- Carries one engine and propeller of a six-rotor spray drone, with its leads and hoses inside.
- Positions from the craft's centre: hub clamps at 109 and 213, each 18 long, bored 41.3, with an M5 locating screw from above at 109. A frame node, bored 41.45, holds it up to 459. Engine clamps at 728 and 832, each 12 long, with M4 locating screws from one side.
- The hub's middle, out to 90, stays free for hoses.
- A 9 mm harness enters from above at 140 and leaves sideways at 755, opposite the M4 screws; its plugs need 20 mm. An 8 mm spray hose leaves downward at 780 through a 20 mm grommet. A 5 mm fuel line leaves at the outer end.
- Load: 320 N upward at 780, and 11 N m of engine torque.
- 240 a year; chemicals, constant vibration.

The clamps ask for a round tube of 41.3, and stock 1 5/8 inch tube fits them. In 6061-T6 with a 2.4 wall its bore is 36.5, which takes harness, hose and fuel line side by side.

The bending moment is greatest at the node's outer face: 320 N × 321 mm = 103 N m. Over 2,690 mm³ that is 38 MPa, low enough for years of vibration. No hole lies there. The large 20 mm holes sit between the hub clamps and near the engine, where the moment is small.

The tube runs from 95 to 838, so it is 743 long and ends flush with the outer engine clamp. Each hole goes through one wall only: 5.5 for the hub's locating screw, 4.5 for the two at the engine, and three of 20 for leads and hose.

It is sawn from stock and drilled in a jig, which keeps the holes in line with each other, then anodised. The spray hose and the fuel line enter over the inner end, where a sharp sawn edge would chafe them as the craft vibrates. So the bore's edge there is rounded to 1 mm, which leaves 1.4 of the wall's end flat. This is done before anodising, and every hole is deburred then too.

The part in CadQuery (millimetres):

```python
"""Corner arm. Z runs outward from its inner end, which lies 95 from the craft's centre; Y is up."""

from math import cos, radians, sin
import cadquery as cq

ARM_D, ARM_WALL = 41.275, 2.4
CLEAR = {2: 2.4, 3: 3.4, 4: 4.5, 5: 5.5, 6: 6.6}
CORNER_R = 780
ROOT_R = 95
ROOT_CLAMP_R = (109, 213)
HARNESS_R = 140
PLUG_HOLE = 20
CLAMP_U = 52
CLAMP_T = 12
ARM_TIP = CLAMP_U + CLAMP_T / 2
HARNESS_U = -25
BORE_EDGE_R = 1  # hose and fuel line enter over the bore's inner edge


def polar(r, angle, *z):
    return (r * cos(radians(angle)), r * sin(radians(angle)), *z)


def both(size):
    return (-size, size)


def wall_hole(z, angle, d, tube):
    """A hole in a tube along Z, in the wall that faces angle."""
    plane = cq.Plane(origin=(0, 0, z), xDir=(0, 0, 1), normal=polar(1, angle, 0))
    return cq.Workplane(plane).circle(d / 2).extrude(tube / 2 + 1)


def arm_length(reach):
    return reach + ARM_TIP - ROOT_R


def arm_holes(reach):
    """Holes for the locating screws, the harness and the spray hose"""
    holes = [(ROOT_CLAMP_R[0], 90, CLEAR[5]), (HARNESS_R, 90, PLUG_HOLE), (reach + HARNESS_U, 0, PLUG_HOLE), (reach, 270, PLUG_HOLE)]
    holes += [(reach + u, 180, CLEAR[4]) for u in both(CLAMP_U)]
    return [wall_hole(r - ROOT_R, angle, d, ARM_D) for r, angle, d in holes]


length = arm_length(CORNER_R)
holes = arm_holes(CORNER_R)
wall = ARM_WALL
d = ARM_D

tube = (
    cq.Workplane("XY")
    .circle(d / 2)
    .circle(d / 2 - wall)
    .extrude(length)
    .faces("<Z")
    .edges(cq.selectors.RadiusNthSelector(0))
    .fillet(BORE_EDGE_R)
)
for hole in holes:
    tube = tube.cut(hole)

result = tube
```
